Stretched dicing tape is held between two concentric rings. This is the inner one; 100,000 are needed a year.

Measure down from the top face, which finishes flush with the outer ring's.
- Outer ring: its bore is 145.92 mm at the top face and widens evenly to 146.08 mm at 6 mm down. It may be up to 0.6 mm smaller, never larger. At 3 mm down it has a rounded groove, 0.2 mm deep and 2.2 mm wide.
- Expander and bonder adapter: they need a 141 mm bore.
- Tape: 0.09 mm thick, drawn over the top outer edge and down between the rings. It must not be cut.
- Tray floor: 6 mm down. The outer ring stands on it, and this ring must not rock the pair.

The ring is pressed in with up to 1 kN and then stays squeezed for months, at -20 to 60 °C.

The grip must last for months at up to 60 °C, so I choose polycarbonate, injection moulded to give the taper directly.

The outside follows the outer ring's taper but is 0.1 mm larger, so the two bear evenly between their rounded edges. Its tolerance is +0.6/0 mm: every pair then has at least that 0.1 mm. A rounded bead, 0.2 mm high, fills the groove and locks the tape there.

The bore starts at 141.0 mm and opens slightly towards the top for draft, which leaves a wall of about 2.5 mm. The tightest squeeze narrows it by about 0.8 mm, so the fit on the bonder adapter needs testing. Both top edges are rounded to 0.6 mm; the outer one leads the film in without cutting it.

I make the ring 5.4 mm high, not 6. Its underside then hangs 0.6 mm above the tray floor, and gate marks trimmed there can neither rock the pair nor touch the tape.

CAD program (CadQuery, mm):

```python
"""Inner hoop. Heights count up from its underside, 5.4 mm below the top face."""

from math import radians, tan
import cadquery as cq

HOOP_ID = 141
HOOP_H = 6
HOOP_JOINT = 146
HOOP_GRIP, HOOP_DRAFT = 0.1, 0.75  # interference on the diameter, between matching tapers
LOCK_H, LOCK_W = 0.2, 3  # a bead on the inner hoop locks the tape into a groove in the outer
TAPE_R = 0.6  # the rounded edges lead the rings together over the tape
GATE_ROOM = 0.6  # the pair stands on the outer hoop; the inner ends so much higher, which keeps its gate marks off the floor


def lean(height, angle=HOOP_DRAFT):
    return height * tan(radians(angle))


joint = HOOP_JOINT + HOOP_GRIP
top = HOOP_H - GATE_ROOM
middle = HOOP_H / 2 - GATE_ROOM  # height of the bead, where the outside measures joint

# A ring on its flat face, with the rounded edges up.
ring = (
    cq.Workplane("XZ")
    .polyline([
        (HOOP_ID / 2 + lean(GATE_ROOM), 0),
        (joint / 2 + lean(middle), 0),
        (joint / 2 - lean(HOOP_H / 2), top),
        (HOOP_ID / 2 + lean(HOOP_H), top),
    ])
    .close()
    .revolve(360, (0, 0, 0), (0, 1, 0))
    .faces(">Z")
    .edges()
    .fillet(TAPE_R)
)

bead = (
    cq.Workplane("XZ")
    .moveTo(joint / 2 - LOCK_H, middle - LOCK_W / 2)
    .threePointArc((joint / 2 + LOCK_H, middle), (joint / 2 - LOCK_H, middle + LOCK_W / 2))
    .close()
    .revolve(360, (0, 0, 0), (0, 1, 0))
)

result = ring.union(bead)
```
